A drone's plug-in battery has a lid that is also the aircraft's back, and it must lie flush with the body. Measure from the foot of the bay's front wall and the rim of the battery's tub.

The tub is 103.6 x 35 mm with 1.1 walls, and is closed for good by the lid; knocks of 50 times gravity on 189 g of cells pull at the joint. The bay is 104.3 long at its floor, 32.8 below the rim, and its end walls lean out by 0.7 degrees, which makes it 105.1 at the rim. From 52.7 back, the body's sides are open down to 21.2 below the rim, and the lid closes them. The body's crown is up to 13.7 above the rim.

A circuit board, its upper face 3 above the rim, hangs on four screws: at 18.5 (10.5 to each side), 55 (10.5 left) and 83 (10.5 right). An 8 mm key is at 23, 1.6 mm lights at 33, 41, 49 and 57, and a USB-C socket on the left at 64, 4.65 up, on a tab of the board, 11.6 wide, that reaches out over the tub's rim. Two finger bars, 17.8 x 3.4, press inward at 82, 10.8 below the rim. Each is part of a sprung latch, whose root, 16 wide and 0.6 to 3.3 below the rim, is welded inside the lid. Behind each latch the tub's wall is 0.9 thick and steps in by 1.5 over a length of 19.2. Outdoor handling; 20,000 a year.

PC-ABS welds to a tub of the same plastic by ultrasound, takes paint, and moulds with the crown and side panels in one piece. Two slides form the panels and their windows.

The skin is 1.2 mm thick and continues the body's surface, with 0.2 mm of gap along its lower edges. At the front and back the gap is wider, as lid and bay are drafted away from each other: about 0.6 mm at the rim, and at the ridge 0.8 mm in front and 1 mm behind. An inner wall follows the tub's rim. The weld runs round it for about 265 mm, broken only at the USB-C socket; with a bead 0.5 wide, the cells' 93 N makes only 0.7 MPa. Six ribs reach 1.6 mm into the tub and centre it before welding.

Four bosses hang from the crown to the board, so its screws go in from below and none show. The windows for the finger bars are 18.6 x 4.2 mm, 0.4 free all round. Inside, ribs above each window locate the latches' roots. The key gets an 8.3 mm hole and the lights 1.85 mm ones, and the USB opening of 9.6 x 3.8 sits in the left wall.

The model, in FreeCAD:

```python
"""Pack lid, in its place in the aircraft: x runs back from the nose, z up from the ground, and left is -y.
The foot of the bay's front wall is at x = 45, and the tub's rim at z = 61.8."""

import math
import FreeCAD as App
import Part
from FreeCAD import Vector

DRAFT = math.tan(math.radians(0.7))
PLAY = 0.2
PILOT_D = 1.4
BOSS_D = 4
PILOT_DEPTH = 5.5
HULL_HALF, HULL_FRONT, HULL_REAR, HULL_R = 20.4, 35, 181.7, 4
FRONT_SEAM, REAR_SEAM = 48.5, 14
FRONT_END, REAR_START = 73.5, 146  # x at which the hull's widest line has these two heights
CROWN = [(-6, 62, 67), (26, 63.2, 71.2), (58, 65.8, 73.9), (90, 68.3, 75.2), (122, 69.7, 75.5), (154, 70, 75), (186, 69.6, 73.8)]  # x, eave, ridge
NOSE_FACET = [(-1.2, 54.7), (15.6, 76)]
TAIL_FACET = [(163, 77), (186, 67.7)]
BAY_FRONT, BAY_REAR, BAY_HALF, BAY_Z = 45, 149.3, 18.3, 29
BAY_RIM, BAY_STEP, BAY_SILL = 61.6, 97.7, 40.6
LID_WALL, TUB_WALL, TUB_HALF, TUB_TOP = 1.2, 1.1, 17.5, BAY_RIM + PLAY
TUB_ENDS = (BAY_FRONT + 0.3, BAY_REAR - 0.4)
RECESS_Y, RECESS_WALL = 16, 0.9  # the wall steps in behind each latch, and is the stop for its tip
WELD_BEAD, PILOT_RIBS, PILOT_H = (0.5, 0.3), (56, 88, 142), 1.6
LATCH_X = 127
LATCH_W = 18
LATCH_ROOT = 58.5
BAR_Z = 51
BAR_H = 3.4
KEY_X, KEY_D = 68, 8
LAMP_X, LAMP_D = (78, 86, 94, 102), 1.6
USB_X, USB_Z, USB_HOLE = 109, 66.45, (9.6, 3.8, 0.9)  # takes a USB-C receptacle, 8.94 x 3.26, whose face lies 0.3 under the skin
BOARD_T = 1
PACK_X = 102
PACK_Z = 63.8
PACK_HOLES = [(-38.5, -10.5), (-38.5, 10.5), (-2, -10.5), (26, 10.5)]
USB_TAB = (11.6, 18.6)
SIDES = (-1, 1)
PLAN = App.Placement()
SIDE = App.Placement(Vector(0, 0, 0), App.Rotation(Vector(1, 0, 0), 90))  # u along x, v up, heights toward -y


def outline(corners, inset=0.0, on=PLAN, height=0.0):
    """A wire through corners (u, v) or (u, v, radius), its sides moved in by inset (one number, or one for each side)."""
    points, count = [Vector(c[0], c[1], 0) for c in corners], len(corners)
    insets = inset if isinstance(inset, list) else [inset] * count
    sense = math.copysign(1, sum(a.cross(b).z for a, b in zip(points, points[1:] + points[:1])))
    runs = []
    for k in range(count):
        before = (points[k] - points[k - 1]).normalize()
        after = (points[(k + 1) % count] - points[k]).normalize()
        turn = before.cross(after).z
        point = points[k] + (after * insets[k - 1] - before * insets[k]) * (sense / turn) + Vector(0, 0, height)
        if len(corners[k]) < 3:
            runs.append([on.multVec(point)])
            continue
        radius = max(corners[k][2] - min(insets[k - 1], insets[k]) * sense * math.copysign(1, turn), 0.3)
        half = before.getAngle(after) / 2
        middle = point + (after - before).normalize() * (radius * (1 / math.cos(half) - 1))
        reach = radius * math.tan(half)
        runs.append([on.multVec(p) for p in (point - before * reach, middle, point + after * reach)])
    edges = []
    for run, following in zip(runs, runs[1:] + runs[:1]):
        if len(run) > 1:
            edges.append(Part.Arc(*run).toShape())
        edges.append(Part.LineSegment(run[-1], following[0]).toShape())
    return Part.Wire(edges)


def both(half):
    """An outline from its half at +v."""
    return half + [(c[0], -c[1], *c[2:]) for c in reversed(half)]


def oblong(u0, u1, v0, v1, radius=None):
    return [(u, v, radius) if radius else (u, v) for u, v in ((u0, v0), (u1, v0), (u1, v1), (u0, v1))]


def about(u, v, length, width, radius=None):
    return oblong(u - length / 2, u + length / 2, v - width / 2, v + width / 2, radius)


def stepped(corners, levels, on=PLAN):
    """An outline lofted through levels (height, inset)."""
    return Part.makeLoft([outline(corners, inset, on, height) for height, inset in levels], True, True)


def pad(corners, start, end, on=PLAN, draft=DRAFT):
    """An outline extruded from start to end, narrowing by the draft."""
    return stepped(corners, [(start, 0), (end, abs(end - start) * draft)], on)


def stud(at, d, start, end):
    """A round boss or hole from start to end, narrowing by the draft."""
    length = abs(end - start)
    return Part.makeCone(d / 2, d / 2 - length * DRAFT, length, Vector(at[0], at[1], start), Vector(0, 0, end - start))


def bore(at, d, start, end):
    """A straight hole from start to end."""
    return Part.makeCylinder(d / 2, end - start, Vector(at[0], at[1], start))


def pilot(at, face, depth=PILOT_DEPTH):
    """The cored hole for a thread-forming screw."""
    radius, taper = PILOT_D / 2, DRAFT * depth / 2
    mouth = Part.makeCone(radius + 0.25, radius + taper, 0.25, Vector(at[0], at[1], face))
    core = Part.makeCone(radius + taper, radius - taper, depth - 0.25, Vector(at[0], at[1], face + 0.25))
    return mouth.fuse(core)


def paired(places):
    return [(x, side * y) for x, y in places for side in SIDES]


def shifted(x, places):
    return [(x + u, v) for u, v in places]


def parting(x):
    """Height of the hull's widest line, which falls toward the tail."""
    return FRONT_SEAM + (x - FRONT_END) * (REAR_SEAM - FRONT_SEAM) / (REAR_START - FRONT_END)


def flank(x, z):
    """The hull's half width above its widest line."""
    return HULL_HALF - DRAFT * (z - parting(x))


def crown(wall=0.0):
    """All that lies under the crowned top and between its two end facets."""
    sections = []
    for x, eave, ridge in CROWN:
        arch = [Vector(x, y, ridge - (ridge - eave) * (abs(y) / 20) ** 2.4 - wall * (1 + (y / 42) ** 2)) for y in range(-24, 25, 6)]
        feet = [arch[-1], Vector(x, 24, -2), Vector(x, -24, -2), arch[0]]
        spline = Part.BSplineCurve()
        spline.interpolate(Points=arch, Parameters=[float(k) for k in range(len(arch))])
        sections.append(Part.Wire([spline.toShape(), *(Part.LineSegment(a, b).toShape() for a, b in zip(feet, feet[1:]))]))
    top = Part.makeLoft(sections, True, False, False, 8)
    return top.common(stepped([(-4, -5), (NOSE_FACET[0][0] - 1.6, NOSE_FACET[0][1] - 2), (NOSE_FACET[1][0] + 3.2, NOSE_FACET[1][1] + 4), (TAIL_FACET[0][0] - 7.4, TAIL_FACET[0][1] + 3), TAIL_FACET[1], (TAIL_FACET[1][0] - 1, -5)],
                              [(-30, wall), (30, wall)], SIDE))


def tower(wall=0.0):
    """The hull as it narrows upward."""
    hull = pad(both([(HULL_FRONT - 5, flank(HULL_FRONT - 5, -1) - wall), (HULL_REAR + DRAFT * (REAR_SEAM + 1) - wall, flank(HULL_REAR, -1) - wall, HULL_R - wall)]), -1, 80)
    return hull.common(crown(wall))


def bay_side():
    """The pack's outline seen from the side: the lid over the bay's rim, and the panel in its side opening."""
    lean = lambda z: DRAFT * (z - BAY_Z)
    return [(BAY_FRONT - lean(80), 80), (BAY_FRONT - lean(BAY_RIM), BAY_RIM), (BAY_STEP, BAY_RIM, 7), (BAY_STEP + 0.5, BAY_SILL, 5), (BAY_REAR + lean(BAY_SILL), BAY_SILL, 5), (BAY_REAR + lean(80), 80)]


def tub_plan():
    """The seam's outline, with a recess for each latch."""
    front, rear, start, end = TUB_ENDS[0], TUB_ENDS[1], LATCH_X - LATCH_W / 2 - 0.6, LATCH_X + LATCH_W / 2 + 0.6
    return both([(front, TUB_HALF, 2), (start, TUB_HALF), (start, RECESS_Y), (end, RECESS_Y), (end, TUB_HALF), (rear, TUB_HALF, 2)])


def tub_walls(share=1.0, more=0.0):
    """The insets of the plan's sides, by a share of their walls."""
    return [share * (RECESS_WALL if abs(a[1]) == abs(b[1]) == RECESS_Y else TUB_WALL) + more for a, b in zip(tub_plan(), tub_plan()[1:] + tub_plan()[:1])]


def usb_notch(wider=0.0):
    return about(USB_X, -TUB_HALF + 0.5, USB_TAB[0] + wider, 2.4)


def weld_bead():
    """The energy director on the tub's rim, drawn as it has sunk into the lid."""
    width, height = WELD_BEAD
    bead = stepped(tub_plan(), [(TUB_TOP, tub_walls(0.5, -width / 2)), (TUB_TOP + height, tub_walls(0.5, -0.05))])
    return bead.cut(stepped(tub_plan(), [(TUB_TOP, tub_walls(0.5, width / 2)), (TUB_TOP + height, tub_walls(0.5, 0.05))]))


def make_pack_lid():
    room = tower(LID_WALL).common(pad(oblong(BAY_FRONT + 1, BAY_REAR - 1, -30, 30), 30, 80))

    # The wall that meets the tub's rim, notched for the USB-C receptacle, with ribs that pilot the tub
    wall = pad(tub_plan(), TUB_TOP, 80, draft=-DRAFT)
    wall = wall.cut(stepped(tub_plan(), [(TUB_TOP, tub_walls()), (80, tub_walls(more=DRAFT * (80 - TUB_TOP)))]))
    wall = wall.cut(pad(usb_notch(0.4), TUB_TOP, PACK_Z + BOARD_T + 0.1))
    wall = wall.cut(pad(about(USB_X, -TUB_HALF + 0.5, USB_HOLE[0], 2.2), PACK_Z, USB_Z + USB_HOLE[1] / 2))
    ribs = []
    for x, y in paired([(x, TUB_HALF - TUB_WALL - 0.6) for x in PILOT_RIBS]):
        ribs.append(stepped(about(x, y, 1.1, 1.1), [(76, -0.18), (TUB_TOP - PILOT_H + 0.6, 0), (TUB_TOP - PILOT_H, 0.25)]))
        ribs.append(pad(about(x, y * 1.03, 1, 1), TUB_TOP, 76, draft=-DRAFT))
    room = room.cut(wall.fuse(ribs))

    bosses = [stud(at, BOSS_D + 0.3, 80, PACK_Z + BOARD_T) for at in shifted(PACK_X, PACK_HOLES)]
    # Ribs that locate the latches' roots
    for x, y in paired([(LATCH_X + side * (LATCH_W / 2 - 0.3), BAY_HALF + 1.4) for side in SIDES]):
        bosses.append(pad(about(x, y, 1.2, 3.4), 76, LATCH_ROOT))
    room = room.cut(bosses)

    bay = stepped(bay_side(), [(-30, PLAY), (30, PLAY)], SIDE)
    bay = bay.common(pad(oblong(BAY_FRONT + PLAY - 0.3, BAY_REAR - PLAY + 0.2, -30, 30), BAY_SILL, 80))
    lid = tower().common(bay).cut(room)

    # The end wall stops at the tub's rim
    lid = lid.cut(pad(oblong(BAY_REAR - 4, BAY_REAR + 2, -BAY_HALF - 0.25, BAY_HALF + 0.25), 30, TUB_TOP, draft=0))
    lid = lid.cut(weld_bead())
    openings = [
        pad(about(LATCH_X, BAR_Z, LATCH_W + 0.6, BAR_H + 0.8, 0.8), -25, 25, SIDE, draft=0),
        pad(about(USB_X, USB_Z, *USB_HOLE), BAY_HALF, 25, SIDE, draft=0),
    ]
    for x in LAMP_X:
        openings.append(bore((x, 0), LAMP_D + 0.25, 70, 80))
    openings.append(bore((KEY_X, 0), KEY_D + 0.3, 70, 80))
    for at in shifted(PACK_X, PACK_HOLES):
        openings.append(pilot(at, PACK_Z + BOARD_T))
    return lid.cut(openings).removeSplitter()


result = make_pack_lid()
Part.show(result)
```
